- Closes a small drone's camera housing from below and carries the camera board.
- Heights are from the floor; the camera looks toward -y.
- Upper half: meets at z = 22. Its rim is 24.6 mm wide, from y = -42 to -18.5, with corners of 10 mm in front and 7 mm behind.
- Camera board: 1 mm thick, underside at z = 19.8, with screw holes at (±9, -28). The upper half presses on it from above.
- Screws: two, 1.7 x 14 mm with 3.2 mm heads, driven from below. They must bite 4.5 mm into the belly, which starts at z = 28.4.
- Lens barrel: 5.8 mm, centred on the joint at the front.
- Memory card: 11 mm wide, from z = 21 to 21.8, pushed in and out at the rear by a fingertip.
- Stay at least 12 mm above the floor for rough landings.
- 100,000 a year.

The screw length settles the inside. To bite up to z = 32.9, a 14 mm screw needs its head at z = 18.9. So each head sits in a well, 3.7 mm across, inside a boss that ends at 19.8 mm. The 0.9 mm of plastic between head and board is squeezed against the board, and the same screws clamp board, housing and belly together.

The tray is moulded in ABS with 1.1 mm walls. It reaches down to z = 15, which leaves the wells some depth and keeps 15 mm above the floor. The lower edge is rounded by 5.6 mm, so it slides off obstacles rather than catching.

Both openings lie at the rim, where the mould parts, and need no slides. In front is half of a 6 mm hole for the barrel. At the rear is a notch 11.6 mm wide, from 20.7 mm up to the joint, which leaves the card 0.3 mm of room on each side.

CAD program (CadQuery, mm):

```python
"""Camera bottom."""

import math
import cadquery as cq

WALL = 0.9
SKIN_DRAFT = 1.5
DRAFT = 0.75
CLEAR = 2.0
HEAD_WELL = 3.7
WELL_BOSS = HEAD_WELL + 2 * WALL
CAMERA_WIDE, CAMERA_NOSE, CAMERA_BOTTOM, CAMERA_SPLIT = 24.6, -42, 15, 22
CAMERA_TAIL, CAMERA_WALL = -18.5, 1.1
CAMERA_CORNERS, CAMERA_ROUND, LENS_BARREL = (10, 7), 5.6, 5.8
CAMERA_SCREWS = [(9, -28), (-9, -28)]
CAMERA_BOARD_Z = 19.8
CAMERA_BOARD_TOP = 20.8
CARD_WIDE = 11


def posts(root, tip, d):
    """Upright round bosses or bores at the screws, d across at the tip and drafted toward the root below."""
    grow = (tip - root) * math.tan(math.radians(DRAFT))
    cone = cq.Solid.makeCone(d / 2, d / 2 + grow, tip - root, cq.Vector(0, 0, tip), cq.Vector(0, 0, -1))
    return cq.Workplane("XY").pushPoints(CAMERA_SCREWS).eachpoint(lambda loc: cone.moved(loc), True)


def outline(inset):
    """The housing's rounded outline, inset from its outside at the split."""
    return (
        cq.Sketch()
        .rect(CAMERA_WIDE - 2 * inset, CAMERA_TAIL - CAMERA_NOSE - 2 * inset)
        .vertices("<Y")
        .fillet(CAMERA_CORNERS[0] - inset)
        .reset()
        .vertices(">Y")
        .fillet(CAMERA_CORNERS[1] - inset)
        .reset()
    )


def camera_half(depth):
    """The housing below its split, at a depth under its outside."""
    high = CAMERA_SPLIT - CAMERA_BOTTOM - depth
    narrow = high * math.tan(math.radians(SKIN_DRAFT))
    return (
        cq.Workplane("XY", origin=(0, (CAMERA_NOSE + CAMERA_TAIL) / 2, CAMERA_SPLIT))
        .placeSketch(outline(depth), outline(depth + narrow).moved(cq.Location((0, 0, -high))))
        .loft()
        .faces("<Z")
        .edges()
        .fillet(CAMERA_ROUND - depth)
    )


lens_opening = (
    cq.Workplane("XZ", origin=(0, CAMERA_NOSE - 0.5, CAMERA_SPLIT))
    .circle(LENS_BARREL / 2 + 0.1)
    .extrude(-3.5)
)

card_opening = cq.Workplane("XY", origin=(0, CAMERA_TAIL - 3, CAMERA_BOARD_TOP - 0.1)).box(
    CARD_WIDE + 0.6, 3.5, CAMERA_SPLIT - CAMERA_BOARD_TOP + 0.1, centered=(True, False, False)
)

camera_bottom_hollow = (
    camera_half(CAMERA_WALL)
    .cut(posts(CAMERA_BOTTOM, CAMERA_BOARD_Z, WELL_BOSS))
    .union(lens_opening)
    .union(card_opening)
)

screw_holes = (
    cq.Workplane("XY", origin=(0, 0, CAMERA_BOTTOM))
    .pushPoints(CAMERA_SCREWS)
    .circle(CLEAR / 2)
    .extrude(CAMERA_BOARD_Z - CAMERA_BOTTOM)
)

result = (
    camera_half(0)
    .cut(camera_bottom_hollow)
    .cut(posts(CAMERA_BOTTOM - 1, CAMERA_BOARD_Z - WALL, HEAD_WELL))
    .cut(screw_holes)
)
```
